This is the base of a sealed box with two upright motors, 230 mm under water. Datum: x from the middle, y from the box's front edge, z from the carriage's top, on which the part lies.

**Motors**, at x 0, y 33 and 78: flange 42 mm square, pilot 12 x 1.5, M3 holes on a 34 mm square, 6 mm shaft reaching 23 mm below the flange. The shafts must end at z -5.
**On the shafts:** a 13 mm coupling hub at y 33, up to z 1. A 14 mm gear hub at y 78, up to z 7.5, with its set screw at z 0.5 facing +x.
**Carriage:** 4 mm dowels at x ±12, y 50; M3 threads at x ±31.5, y 40 and 63.
**Hood:** 72 x 108 outside, 54 x 98 inside with 10.5 mm corners, on a flat gasket; M3 screws at x ±31.5, y 8 and 100.

No water may pass the shafts. 40 a year.

Shafts of 23 mm that end at z -5 put the motors' face at z 18. Only the middle needs that height, so a 4 mm plate carries a 14 mm plinth. The plinth fits the hood's inside with 0.2 mm all round and so centres it.

Its height is used up on each axis. From above come 5.5 mm for the motor's pilot and a 6 x 12 x 4 lip seal. From below come 9 mm of hub room, 16 mm wide. Between them stays a 3.5 mm floor with a 7 mm hole.

The motor threads and dowel holes are blind, so they cannot leak. The screws for hood and carriage pass outside the sealed room. A groove 4 mm wide in the underside lets a key reach the gear's set screw.

It is milled from aluminium 6061-T6 and anodised.

The part in CadQuery (millimetres):

```python
"""Motor plate. Here the box's front edge is at y -2, and the carriage's top at z 85."""

import cadquery as cq

PITCH = {2: 0.4, 2.5: 0.45, 3: 0.5, 4: 0.7, 5: 0.8, 6: 1, 6.35: 1.27, 8: 1, 16: 1}
CLEAR = {2: 2.4, 2.5: 2.9, 3: 3.4, 4: 4.5, 5: 5.5}
LEAD_IN = 0.4
DOWEL, DOWEL_ROOM, FIT = 4, 7, 0.02
JOURNAL = 6
X_SCREW_Y = 76
CAR_W, CAR_Y, CAR_Z = 72, (-2, 106), (60, 85)
CAR_MID, CAR_L = sum(CAR_Y) / 2, CAR_Y[1] - CAR_Y[0]
Z_MOTOR_Y, X_MOTOR_Y = 31, X_SCREW_Y
KEY_GROOVE = (4, 2.5)
BOX_SCREWS, BOX_DOWELS = [(x, y) for x in (-31.5, 31.5) for y in (38, 61)], [(-12, 48), (12, 48)]
PLATE_TOP, PLINTH_TOP, HUB_ROOM = 89, 103, (16, 9)
HOOD_ROOM = (54, 98)
HOOD_CORNER = 10.5
HOOD_EDGE = 3
HOOD_SCREWS = [(x, y) for x, _ in BOX_SCREWS[::2] for y in (6, 98)]
MOTOR_SEAL = (6, 12, 4)
MOTOR_PILOT = (12, 1.5)
SMALL_MOTOR = dict(body=40, flange=42, holes=17, length=26, shaft=23, round=10.5)


def tapped(body, points, size, screw_depth):
    """A blind thread, with room for the tap under the screw's tip."""
    run_out = 1.6 * PITCH[size]
    return (
        body.pushPoints(points).hole(size, screw_depth + run_out)
        .pushPoints(points).hole(size - PITCH[size], screw_depth + 2 * run_out)
    )


def motor_holes(motor, x=0, y=0):
    return [(x + u * motor["holes"], y + v * motor["holes"]) for u in (-1, 1) for v in (-1, 1)]


MOTOR_AXES = [(0, Z_MOTOR_Y), (0, X_MOTOR_Y)]
MOTOR_SCREWS = [hole for axis in MOTOR_AXES for hole in motor_holes(SMALL_MOTOR, *axis)]


def rounded_block(width, length, corner, bottom, top):
    return (
        cq.Workplane("XY", origin=(0, CAR_MID, bottom))
        .rect(width, length)
        .extrude(top - bottom)
        .edges("|Z")
        .fillet(corner)
    )


underside = cq.Workplane("XY", origin=(0, 0, CAR_Z[1]))
top = cq.Workplane("XY", origin=(0, 0, PLINTH_TOP))

plate = rounded_block(CAR_W, CAR_L, HOOD_EDGE + 1, CAR_Z[1], PLATE_TOP).union(
    rounded_block(HOOD_ROOM[0] - 0.4, HOOD_ROOM[1] - 0.4, HOOD_CORNER, PLATE_TOP, PLINTH_TOP)
)

# Motor seats, shafts and screws
plate = (
    plate.copyWorkplane(top)
    .pushPoints(MOTOR_AXES)
    .cskHole(MOTOR_SEAL[1], MOTOR_SEAL[1] + 2 * LEAD_IN, 90, MOTOR_PILOT[1] + MOTOR_SEAL[2])
    .pushPoints(MOTOR_AXES)
    .hole(JOURNAL + 1, PLINTH_TOP - CAR_Z[1])
)
plate = tapped(plate, MOTOR_SCREWS, 3, 6)

# Room for the hubs
plate = plate.copyWorkplane(underside).pushPoints(MOTOR_AXES).circle(HUB_ROOM[0] / 2).cutBlind(HUB_ROOM[1])

# Lets a key reach the motor gear's set screw.
key_groove = (
    underside.center(CAR_W / 4, X_MOTOR_Y)
    .slot2D(CAR_W / 2 + KEY_GROOVE[0], KEY_GROOVE[0])
    .extrude(KEY_GROOVE[1])
)
plate = plate.cut(key_groove)

# Box screws, hood screws and dowels
plate = (
    plate.copyWorkplane(underside)
    .pushPoints(BOX_SCREWS)
    .circle(CLEAR[3] / 2)
    .cutBlind(PLATE_TOP - CAR_Z[1])
    .pushPoints(HOOD_SCREWS)
    .circle(3 / 2)
    .cutBlind(PLATE_TOP - CAR_Z[1])
    .pushPoints(BOX_DOWELS)
    .circle((DOWEL + FIT) / 2)
    .cutBlind(DOWEL_ROOM)
    .faces("<Z")
    .edges("%CIRCLE")
    .filter(lambda e: abs(e.radius() - (DOWEL + FIT) / 2) < 0.001)
    .chamfer(LEAD_IN)
)

result = plate
```
